A laboratory instrument has a flat keypad: dome switches on a board, with an embossed film above. This layer joins the two and leaves the domes free. 400 a year.

Positions are in mm from the board's middle.
- Board: 126 x 118, corners R3. Domes stand 0.8 high.
- Film: recesses 0.45 deep under its keys. It must also lie flat on a display pane, whose top is 0.5 above the board.
- Pane: 102 x 24, centred at (-1.5, -37).
- Four round 13 mm keys at y -14.5, x -36.6 to 33.6.
- Keys 15 x 9 at x -41 and x -13, y 1, 15 and 29. Above them, round 15 mm keys at (-37, 43) and (-16, 43).
- Keys 12 x 11 at x 11.5, 25.5 and 39.5, y 3.5 to 44 in four rows.
- Keys must press lightly, and air under them needs somewhere to go.

The pane fixes the thickness at 0.5 mm. With the film's 0.45 mm recess this puts each key 0.95 mm above the board, 0.15 mm clear of its dome.

PET film with adhesive on both faces bonds board and film in one step. It is laser-cut, since 400 a year does not pay for a die.

A separate hole for each key would trap air and hold the film stiffly round it. Instead each line of keys shares one long cell, 0.5 mm wider than the keys' width. The two left-hand columns bend at the top to take in their offset round keys. That makes six openings for the keys. The narrowest bridge between them is 1.0 mm, between the lower row and the second column, so the sheet stays in one piece for handling.

The outline follows the board. The window is 103 x 25 mm, which leaves 0.5 mm round the pane.

CAD program (build123d, mm):

```python
"""Key spacer."""

from build123d import *

KEYPAD_W = 126
KEYPAD_D = 118
KEYPAD_R = 3
KEY_SPACER_T = 0.5
KEYS = [
    *[(-1.5 + 23.4 * k, -14.5, 13, 0) for k in (-1.5, -0.5, 0.5, 1.5)],
    *[(-41, y, 15, 9) for y in (1, 15, 29)], (-37, 43, 15, 0),
    *[(-13, y, 15, 9) for y in (1, 15, 29)], (-16, 43, 15, 0),
    *[(11.5 + 14 * column, 3.5 + 13.5 * row, 12, 11) for column in range(3) for row in range(4)],
]
KEY_CELLS = [(0, 3), (4, 6), (6, 7), (8, 10), (10, 11), (12, 15), (16, 19), (20, 23)]
DISPLAY_AT = (-1.5, -37)
PANE = (103, 25)


def keypad_layer(window, thickness):
    with BuildPart() as layer:
        with BuildSketch():
            RectangleRounded(KEYPAD_W, KEYPAD_D, KEYPAD_R)
            with Locations(DISPLAY_AT):
                RectangleRounded(*window, 1.5, mode=Mode.SUBTRACT)
        extrude(amount=thickness)
    return layer.part


with BuildPart() as spacer:
    add(keypad_layer(PANE, KEY_SPACER_T))
    with BuildSketch():
        for first, last in KEY_CELLS:
            SlotCenterPoint((Vector(KEYS[first][:2]) + KEYS[last][:2]) / 2, KEYS[last][:2], KEYS[last][2] + 0.5)
    extrude(amount=KEY_SPACER_T, mode=Mode.SUBTRACT)

result = spacer.part
```
